The cord of a surgical hand tool must not kink where it leaves the handle, and no water may creep in along it.

Measured back from the rear face of the tool's collar:
- a fixed aluminium tail, 11.5 mm in diameter and 10 mm long, stands out, with two grooves 2 mm wide and 9.8 mm at the root, starting 2 and 6 mm back;
- the tail springs from a 16 mm shoulder, fixed too, which fills the collar's bore and ends flush with the collar's rear face;
- the cord, 6.4 mm with a silicone jacket, runs through a 7.8 mm hole in the tail, which goes on 2 mm in front of the collar's face, where a 9 mm crimp ring, already on the cord, shuts it;
- the collar, 19 mm across flats and 16.1 mm in bore, is already in place and has to stay free to turn; a spanner comes over it from behind;
- a hose fitting turns alongside: keep within 11 mm of the cord's axis over the first 15 mm, and within 6.9 mm at 35 mm.

It is bent daily in use, washed, and steamed at 134 °C. Make 2,000 a year.

Sealing along the cord asks for a bond, not a slipped-on sleeve. I mould silicone over cord and tail at once. It cures to the cord's own silicone and to the primed aluminium, and it bears the steam.

The silicone fills the tail's two grooves, which hold it if the bond weakens. It also lines the cord's hole 0.7 mm thick over its full 12 mm, so no gap is left there.

The collar stands in the mould, and its rear face and the tail's shoulder end the cavity round the tail; the crimp ring ends it in the cord's hole. The collar is left unprimed, so it still turns. An 18 mm outside diameter lets a 19 mm spanner pass.

From 11.5 mm back the body tapers to 13.8 mm at 26 mm and to 8.8 mm at its end, 53.5 mm back. There only 1.2 mm of silicone surrounds the cord, so the stiffness fades out gradually. At 35 mm its radius is about 6.1 mm, clear of the hose fitting.

CAD program (CadQuery, mm):

```python
"""Strain relief."""

import cadquery as cq

CORD_D, RELIEF = 6.4, [(0, 9), (-11.5, 9), (-26, 6.9), (-53.5, 4.4)]
TAIL_OD, BARB_L, BARB_GROOVES = 11.5, 10, [(-8, 2, 9.8), (-4, 2, 9.8)]
CORD_HOLE, LINER_L = 7.8, 2  # the silicone lines the cord's hole


def cord_tail(x):
    """The tail that the strain relief is moulded on, behind a face at x: a solid with its grooves cut."""
    tail = cq.Workplane("YZ", origin=(x - BARB_L, 0, 0)).circle(TAIL_OD / 2).extrude(BARB_L)
    for at, width, root in BARB_GROOVES:
        groove = cq.Workplane("YZ", origin=(x + at, 0, 0)).circle(root).circle(root / 2).extrude(width)
        tail = tail.cut(groove)
    return tail


def relief_body(outline):
    body = (
        cq.Workplane("XY")
        .polyline([(outline[0][0], 0), *outline, (outline[-1][0], 0)])
        .close()
        .revolve(360, (0, 0), (1, 0))
    )
    # the two bends between the end faces
    bends = cq.selectors.BoxSelector((outline[2][0] - 1, -1, -1), (outline[1][0] + 1, 1, 1))
    return body.edges(bends).fillet(20).edges("<X").fillet(0.6)


outline = RELIEF

liner = cq.Workplane("YZ", origin=(-BARB_L, 0, 0)).circle(CORD_HOLE / 2).extrude(BARB_L + LINER_L)
cord = cq.Workplane("YZ", origin=(outline[-1][0], 0, 0)).circle(CORD_D / 2).extrude(LINER_L - outline[-1][0])

result = relief_body(outline).cut(cord_tail(0)).union(liner).cut(cord)
```
